A robot's wrist needs a housing that carries the tool fork and keeps the bevel gears inside it in oil; 1,000 a year, for wet shops. From the wrist centre (x forward, z along the bend axis) it bolts at x −134 to a hub with a 74 mm register, M5 threads at radius 47, at ±9° and ±27° about both +z and −z, a 5 mm dowel at y 44, a ring of twelve M4 screw heads, 64 mm across and reaching x −127, and a snout with a 48 mm nut reaching x −37.5; at z −37 to a gear unit with 66 mm pilot and ten M4 on 91; and at z 36 to a sleeve with 30 mm spigot and four M4 on 40. The fork swings ±130° round it, leaving 52 mm radius, and lands on 40 × 30 × 12 mm pads at x −93, y ±31.5. It takes 400 N m of bending and 122 N m from the bend drive.

It is hollow, curved and far out on the arm, so I sand cast it in A356 aluminium round a core, heat treat it to T6 and mill the joints.

The neck has a 51 mm bore, for the 48 mm nut. Outside, it narrows from the hub toward the head, so that the fork can swing back along it. A milled groove in each flank seats the pad and leaves 6 mm of wall there. The neck is weakest further forward, near x −45, where 400 N m gives about 25 MPa.

The head is at most 50 mm in radius, inside the fork's 52, with a 10 mm roof under the sleeve. Two threaded plugs fill and drain the oil.

The hub's screws go in from the front, through an 8 mm flange. A ring core leaves scallops beside the neck for a driver, and a cutter faces the washers' seats from behind.

The model, in CadQuery:

```python
"""Wrist body."""

import math
import cadquery as cq

STOCK, DRAFT = 3, 1.5
SLOPE = math.tan(math.radians(DRAFT))
SKIM = 9  # a facing cut clears this height
BACK_FACE_WIDTH = 5
PITCH = {4: 0.7}
CLEAR = {5: 5.5}
WASHER = {5: (5.3, 10, 1)}  # ISO 7089
DOWEL_DEPTH = {5: 7}  # ISO 2338 m6 pins stand half in each piece; their few microns of oversize aren't drawn
LEAD = 0.5
PLUG = (10, 1, 8)

BEND_PILOT, BEND_DEPTH, BEND_CIRCLE = 66, 3, 91
HUB_FACE = -134
HUB_REGISTER = 74
WRIST_FLANGE = 8
WRIST_CIRCLE, WRIST_ROWS, WRIST_STEP, SEAT_CUTTER, SEAT_STOCK = 94, (90, 270), 18, 40, 2  # two rows of four screws: a driver passes above and below the head
WRIST_ANGLES = [a + (k - 1.5) * WRIST_STEP for a in WRIST_ROWS for k in range(4)]
WRIST_DOWEL = (44, 0)
NECK_ROWS = [(-142, 54, 54, 2), (-128, 53, 53, 2), (-110, 48, 46.5, 2), (-95, 45, 41, 2), (-70, 40, 34, 2.1), (-45, 36, 31, 2.3), (-10, 32, 28, 2.3)]
HEAD_TOP, HEAD_BOTTOM = 36, -37
HEAD_SKIN = [(0, -46), (50, -46), (50, -18, 30), (44, 6, 60), (43, 46), (0, 46)]
NECK_ROOM, HEAD_ROOM, HEAD_ROOF = 51, 54, 26
QUILL_D = 30
QUILL_CIRCLE = 40
NECK_BUFFER = (40, 30, 12)  # a pad in a groove of each flank, where the swing housing's nose comes down


def polar(r, angle, about=(0, 0)):
    return about[0] + r * math.cos(math.radians(angle)), about[1] + r * math.sin(math.radians(angle))


def outline(points):
    """A closed sketch through the points; a third number rounds that corner."""
    sketch = cq.Sketch().polygon([p[:2] for p in [*points, points[0]]])
    for x, y, radius in (p for p in points if len(p) == 3):
        sketch = sketch.vertices(cq.selectors.NearestToPointSelector((x, y, 0))).fillet(radius).reset()
    return sketch


def turned(profile):
    """The profile (radius, height) revolved about Z."""
    return cq.Workplane("XZ").placeSketch(outline(profile)).revolve(360, (0, 0, 0), (0, 1, 0))


def gable(origin, normal, reach=160):
    """What lies beyond a cast end face, which falls away by the draft on both sides of the parting."""
    pull = cq.Vector(0, 1, 0)
    return (
        cq.Workplane(cq.Plane(origin, pull, pull.cross(cq.Vector(*normal))))
        .polyline([(-reach, -reach * SLOPE), (0, 0), (reach, -reach * SLOPE), (reach, 30), (-reach, 30)])
        .close()
        .extrude(reach, both=True)
    )


def section(x, high, wide, n, slope):
    """The outline across X: half height and half width, leaning in by the draft from the parting on y = 0. n: 2 an ellipse, 6 nearly square."""
    edges = []
    lean = min(slope * wide, 0.6 * high)
    turns = [k * math.pi / 400 for k in range(401)]
    rise = [math.sin(t) ** (2 / n) if 0 < k < 400 else 0 for k, t in enumerate(turns)]
    for side in (-wide, wide):
        fine = [cq.Vector(x, side * r, (high - lean * r) * math.copysign(abs(math.cos(t)) ** (2 / n), math.cos(t))) for t, r in zip(turns, rise)]
        run = [0]
        for a, b in zip(fine, fine[1:]):
            run.append(run[-1] + (b - a).Length)
        points = [fine[0]]
        for k in range(1, 12):
            s = run[-1] * k / 12
            i = max(j for j, length in enumerate(run) if length <= s)
            points.append(fine[i] + (fine[i + 1] - fine[i]) * ((s - run[i]) / (run[i + 1] - run[i])))
        points.append(fine[-1])
        ways = [cq.Vector(0, way * side, -lean).normalized() * (run[-1] / 12) for way in (1, -1)]
        edges.append(cq.Edge.makeSpline(points, tangents=ways, parameters=list(range(13)), scale=False))
    return cq.Wire.assembleEdges(edges)


def even(rows, count=20):
    """Rows at even steps, on curves that pass through the given ones and never overshoot them."""
    steps = [math.hypot(b[0] - a[0], max(abs(v - u) for u, v in zip(a[1:3], b[1:3]))) for a, b in zip(rows, rows[1:])]
    rates = [[(v - u) / h for u, v in zip(a, b)] for a, b, h in zip(rows, rows[1:], steps)]
    slopes = [rates[0], *([2 * p * q / (p + q) if p * q > 0 else 0 for p, q in zip(a, b)] for a, b in zip(rates, rates[1:])), rates[-1]]
    out = []
    for i in range(count):
        s, k = i * sum(steps) / (count - 1), 0
        while k < len(steps) - 1 and s > steps[k]:
            s, k = s - steps[k], k + 1
        t, h = s / steps[k], steps[k]
        out.append([(1 + 2 * t) * (1 - t) ** 2 * a + t * (1 - t) ** 2 * h * p + t * t * (3 - 2 * t) * b + t * t * (t - 1) * h * q
                    for a, b, p, q in zip(rows[k], rows[k + 1], slopes[k], slopes[k + 1])])
    return out


def limb(rows):
    """A body along X that parts on y = 0, through rows (x, half height, half width, n)."""
    rows = even(rows)
    near = [(rows[max(k - 1, 0)], rows[min(k + 1, len(rows) - 1)]) for k in range(len(rows))]
    steep = [min(math.hypot(1, abs(b[1] - a[1]) / (b[0] - a[0])), 4) for a, b in near]
    return cq.Workplane(obj=cq.Solid.makeLoft([section(*row, SLOPE * s) for row, s in zip(rows, steep)]))


def wrist_skin():
    head = (
        turned(HEAD_SKIN)
        .cut(gable((0, 0, HEAD_TOP + STOCK), (0, 0, 1)))
        .cut(gable((0, 0, HEAD_BOTTOM - STOCK - 1), (0, 0, -1)))
    )
    # the fillet runs where the neck meets the head
    return (
        limb(NECK_ROWS)
        .cut(gable((HUB_FACE - STOCK - 1, 0, 0), (-1, 0, 0)))
        .union(head)
        .edges(cq.selectors.BoxSelector((-60, -100, -100), (-20, 100, 100), boundingbox=True))
        .fillet(12)
    )


def wrist_room():
    head = turned([(0, -48), (HEAD_ROOM / 2, -48), (HEAD_ROOM / 2, -27), (37, -20, 5), (36, HEAD_ROOF, 6), (0, HEAD_ROOF)])
    neck = (
        cq.Workplane("YZ", origin=(HUB_FACE - 10, 0, 0))
        .circle(NECK_ROOM / 2)
        .extrude(-HUB_FACE)
        .faces(">X")
        .edges()
        .fillet(5)
    )
    return head.union(neck)


def wrist_scallop(angle):
    """Room for a screw's head and driver, wider toward the outside."""
    r = WRIST_CIRCLE / 2
    inner, outer = polar(r, angle), polar(1.3 * r, angle)
    lean = math.degrees(math.acos((5.5 - 7.5) / (0.3 * r)))
    return (
        cq.Workplane("YZ", origin=(HUB_FACE + WRIST_FLANGE + SEAT_STOCK, 0, 0))
        .moveTo(*polar(5.5, angle + lean, inner))
        .threePointArc(polar(5.5, angle + 180, inner), polar(5.5, angle - lean, inner))
        .lineTo(*polar(7.5, angle - lean, outer))
        .threePointArc(polar(7.5, angle, outer), polar(7.5, angle + lean, outer))
        .close()
        .extrude(54)
    )


def screw_seats(angle):
    """A curved slot behind the flange, which faces the seats of a row of screws."""
    radius, arc = (WRIST_CIRCLE - WASHER[5][1] + SEAT_CUTTER) / 2 - 1, 1.5 * WRIST_STEP
    half = SEAT_CUTTER / 2
    first, last = angle - arc, angle + arc
    return (
        cq.Workplane("YZ", origin=(HUB_FACE + WRIST_FLANGE, 0, 0))
        .moveTo(*polar(radius - half, first))
        .threePointArc(polar(radius - half, angle), polar(radius - half, last))
        .threePointArc(polar(half, last + 90, polar(radius, last)), polar(radius + half, last))
        .threePointArc(polar(radius + half, angle), polar(radius + half, first))
        .threePointArc(polar(half, first - 90, polar(radius, first)), polar(radius - half, first))
        .close()
        .extrude(BACK_FACE_WIDTH)
    )


wrist = wrist_skin().cut(wrist_room())
for angle in WRIST_ANGLES:
    wrist = wrist.cut(wrist_scallop(angle))

# buffer seats
for side in (1, -1):
    flank = cq.Workplane(cq.Plane((-93, side * 31.5, 0), (0, 0, 1), (0, side, 0)))
    wrist = wrist.cut(flank.slot2D(104, NECK_BUFFER[1] + 3).extrude(16))

# joint face
neck_back = cq.Workplane("YZ", origin=(HUB_FACE, 0, 0))
wrist = wrist.cut(neck_back.circle(116 / 2).circle(NECK_ROOM / 2).extrude(-SKIM))

# hub register, and room for the hub's screws
register, room = HUB_REGISTER / 2, HUB_REGISTER / 2 - 4
hub_seat = (
    cq.Workplane("XY")
    .polyline([
        (HUB_FACE, 0), (HUB_FACE, register + LEAD), (HUB_FACE + LEAD, register), (HUB_FACE + 4, register),
        (HUB_FACE + 4, room), (HUB_FACE + 8, room), (HUB_FACE + 8, 0),
    ])
    .close()
    .revolve(360, (0, 0, 0), (1, 0, 0))
)
wrist = wrist.cut(hub_seat)

# screw seats, wrist screws and dowel
for angle in WRIST_ROWS:
    wrist = wrist.cut(screw_seats(angle))
wrist_holes = [polar(WRIST_CIRCLE / 2, angle) for angle in WRIST_ANGLES]
wrist = wrist.cut(
    cq.Workplane("YZ", origin=(HUB_FACE, 0, 0)).pushPoints(wrist_holes).circle(CLEAR[5] / 2).extrude(WRIST_FLANGE)
)
wrist = wrist.cut(
    cq.Workplane("YZ", origin=(HUB_FACE, 0, 0)).pushPoints([WRIST_DOWEL]).circle(5 / 2).extrude(DOWEL_DEPTH[5])
)

# A5 reducer face
wrist = wrist.cut(
    cq.Workplane("XY", origin=(0, 0, HEAD_BOTTOM)).circle(106 / 2).circle(HEAD_ROOM / 2).extrude(-SKIM)
)

# A5 reducer seat
pilot, floor = BEND_PILOT / 2, HEAD_BOTTOM + BEND_DEPTH + 1
wrist = wrist.cut(turned([(0, HEAD_BOTTOM), (pilot + LEAD, HEAD_BOTTOM), (pilot, HEAD_BOTTOM + LEAD), (pilot, floor), (0, floor)]))

# A5 reducer screws: the thread, and the core drilled deeper
for d, depth in ((4, 9.5), (4 - PITCH[4], 9.5 + 2 * PITCH[4])):
    wrist = wrist.cut(
        cq.Workplane("XY", origin=(0, 0, HEAD_BOTTOM)).polarArray(BEND_CIRCLE / 2, 18, 360, 10).circle(d / 2).extrude(depth)
    )

# trunnion seat, face and screws
wrist = wrist.cut(
    cq.Workplane("XY", origin=(0, 0, HEAD_ROOF - 0.2)).circle(QUILL_D / 2).extrude(HEAD_TOP - HEAD_ROOF + 1.2)
)
wrist = wrist.cut(cq.Workplane("XY", origin=(0, 0, HEAD_TOP)).circle(92 / 2).extrude(SKIM))
wrist = wrist.cut(
    cq.Workplane("XY", origin=(0, 0, HEAD_TOP)).polarArray(QUILL_CIRCLE / 2, 45, 360, 4).circle(4 / 2).extrude(-11.5)
)

# plugs to fill and to drain the mitre gears' oil bath
for angle in (0, -75):
    port = cq.Workplane("YZ", origin=(43.7 + 1, 0, 12)).circle(PLUG[0] / 2).extrude(-12)
    wrist = wrist.cut(port.rotate((0, 0, 0), (0, 0, 1), angle))

result = wrist
```
